This wheel drives the rubber track of a 2 tonne crawler.

It is pushed from outside onto the hub of a travel motor. The hub has a 159.94 mm pilot and a flat flange with nine M10 threads on a 180 mm circle; the screw heads are 16 mm wide. The hub turns at 36 rpm, and the machine must then do 2 km/h. Peak torque is 1,340 N m, either way.

The track has a pitch of 72 mm, measured along steel cords that lie 7 mm outside its running surface. In its middle is one pocket per pitch: 48 mm long and 25.5 wide at the running surface, 22 × 22 at its floor, 20 deep. Steel bars lie between the pockets. The track can wander a little sideways.

Sand and mud come in with the track. 500 a year.

2 km/h is 33.3 m a minute, or 926 mm a turn at 36 rpm. With 72 mm pitch that calls for 13 teeth.

Thirteen pitches make a circle of 298 mm at the cords and 284 at the running surface. The root is 283, so the track has 0.5 mm of play there. The tips, at 322, reach 19 mm into the 20 mm pockets. A thickness of 20 leaves 2.7 mm a side at the pocket's mouth and 1.1 at the tip.

The peak pull is 1,340 / 0.149 = 9 kN. On the tip of one tooth, 44 mm long at its foot, it gives only 27 MPa. Wear decides, not strength: C45 plate, cut by laser and induction hardened.

The roots have 10 mm radii and the tips 4. A recess of 214 mm diameter sinks the screw heads by 6 mm and leaves a 14 mm web. The 160 mm bore is ground after hardening, so the teeth run true.

The part in FreeCAD (millimetres):

```python
"""Sprocket."""

from math import cos, hypot, radians, sin
import FreeCAD as App
import Part
from FreeCAD import Vector

LEAD_IN = 1
SHOULDER_R = 2
CLEAR = {6: 6.6, 8: 9, 10: 11, 12: 13}  # clearance holes by thread
TEETH, SPROCKET_T, ROOT_D, TIP_D = 13, 20, 283, 322
ROOT_W, GAP_W, ROOT_R, TIP_R = 24, 62, 10, 4
RECESS_D, RECESS_DEPTH = 214, 6
HUB_PILOT_D, HUB_BOLTS, HUB_BOLT_CIRCLE = 160, 9, 180  # the travel drive's sprocket flange


def disc(d, z0, z1):
    """A round step or bore on the axis, from z0 to z1."""
    return Part.makeCylinder(d / 2, z1 - z0, Vector(0, 0, z0))


def rims(part, d, *heights):
    """The round edges of diameter d about the z axis at those heights."""
    return [e for e in part.Edges if isinstance(e.Curve, Part.Circle)
            and abs(2 * e.Curve.Radius - d) < 1e-3
            and any((e.Curve.Center - Vector(0, 0, z)).Length < 1e-3 for z in heights)]


def circle_of(d, count, start=0):
    return [(d / 2 * cos(a), d / 2 * sin(a)) for a in (radians(start + 360 * k / count) for k in range(count))]


def upright_edges(part, r_min, r_max):
    """The edges along z that lie between two radii from the axis."""
    return [e for e in part.Edges if e.BoundBox.ZLength > SPROCKET_T / 2
            and r_min < hypot(e.CenterOfMass.x, e.CenterOfMass.y) < r_max]


HUB_HOLES = circle_of(HUB_BOLT_CIRCLE, HUB_BOLTS)

tip = (TIP_D ** 2 - GAP_W ** 2) ** 0.5 / 2
gap = [Vector(tip, -GAP_W / 2, 0), Vector(ROOT_D / 2, -ROOT_W / 2, 0),
       Vector(ROOT_D / 2, ROOT_W / 2, 0), Vector(tip, GAP_W / 2, 0)]
points = [App.Rotation(Vector(0, 0, 1), 360 * (k + 0.5) / TEETH).multVec(p) for k in range(TEETH) for p in gap]
teeth = Part.Face(Part.makePolygon(points + [points[0]]))

sprocket = teeth.extrude(Vector(0, 0, SPROCKET_T))
sprocket = sprocket.makeFillet(ROOT_R, upright_edges(sprocket, 0, ROOT_D / 2 + 1))
sprocket = sprocket.makeFillet(TIP_R, upright_edges(sprocket, TIP_D / 2 - 0.1, TIP_D))

sprocket = sprocket.cut(disc(RECESS_D, SPROCKET_T - RECESS_DEPTH, SPROCKET_T))
sprocket = sprocket.makeFillet(SHOULDER_R, rims(sprocket, RECESS_D, SPROCKET_T - RECESS_DEPTH))
sprocket = sprocket.cut(disc(HUB_PILOT_D, -1, SPROCKET_T + 1))
sprocket = sprocket.makeChamfer(LEAD_IN, rims(sprocket, HUB_PILOT_D, 0))
sprocket = sprocket.cut([Part.makeCylinder(CLEAR[10] / 2, SPROCKET_T + 2, Vector(x, y, -1)) for x, y in HUB_HOLES])

result = sprocket
Part.show(result)
```
